At the robot's waist and shoulders, a shaft end has to turn a flat plate. Zero is the step on the shaft. From there an 18 mm stub runs 31.5 mm out, with a 6 mm key, 28 mm long with round ends, standing 2.5 mm proud and an M8 thread in its end; a 23 mm washer under that screw clamps with 15 kN. At the waist a fixed bearing housing ends level with zero, the heads of its four M5 screws, 8.5 mm across on a 64 mm circle, stand 5 mm further out, and only the bearing's inner ring, 25 by 32 mm across, may be touched; at the shoulder a spacer tube that turns with the shaft, 26 by 30 mm across, ends there. The plate's inner face is at 10 mm. It is 6 mm aluminium at the waist and 4 mm steel at the shoulder, with a 30.4 mm hole and four 5.5 mm screw holes on a 43 mm circle, 45 degrees from the key. Up to 84 N m goes through each joint, both ways, without play. Four per robot, 160 a year.

Torque without play rules out relying on screws in clearance holes. Two 5 mm dowels on the 43 mm circle carry it: 84/0.043 = 1,950 N each, 100 MPa in shear. They share the load only if their distance is the same in both pieces, so hub and plate are screwed together, drilled and reamed in one go, and kept as a pair.

The hub is turned from C45. The key presses on 2.5 x 22 mm with 9,300 N, 170 MPa, too much for a soft alloy. The keyway is broached through, to P9, and the key is fitted tight in it, so that there is no play here either. The 30 mm spigot leaves 3.2 mm of wall over it.

At 32 mm the hub is half a millimetre longer than the stub, so the end screw pulls it tight on the step. A 28 mm boss holds the 54 mm flange 2 mm off the fixed housing, whose screw heads it clears by 0.75 mm all round. The flange is tapped M5, so no nuts are needed behind it.

The part in CadQuery (millimetres):

```python
"""Hub."""

import cadquery as cq

DOWEL_D = 5
SHAFT_END_D = 18
KEYS = {SHAFT_END_D: (6, 6, 3.5)}  # DIN 6885: width, height, depth in the shaft
HUB_L = 32
HUB_FACE = 10
HUB_SPIGOT = 30
HUB_PCD = 43
HUB_THREAD = 5


def keyway_top(d):
    _, height, depth = KEYS[d]
    return d / 2 + height - depth + 0.3


def keyway(d, length):
    return cq.Workplane("XY").box(keyway_top(d), KEYS[d][0], length, centered=(False, True, False))


bore, spigot = SHAFT_END_D / 2, HUB_SPIGOT / 2
hub = (
    cq.Workplane("XZ")
    .polyline([(bore + 0.5, 0), (14, 0), (14, 2), (27, 2), (27, HUB_FACE), (spigot, HUB_FACE), (spigot, HUB_L - 1), (spigot - 1, HUB_L),
               (bore + 0.5, HUB_L), (bore, HUB_L - 0.5), (bore, 0.5)])
    .close()
    .revolve(360, (0, 0), (0, 1))
    .cut(keyway(SHAFT_END_D, HUB_L))
)

dowels = cq.Workplane("XY").polarArray(HUB_PCD / 2, 90, 360, 2).circle(DOWEL_D / 2).extrude(HUB_FACE)
threads = cq.Workplane("XY").polarArray(HUB_PCD / 2, 45, 360, 4).circle(HUB_THREAD / 2).extrude(HUB_FACE)

result = hub.cut(dowels).cut(threads)
```
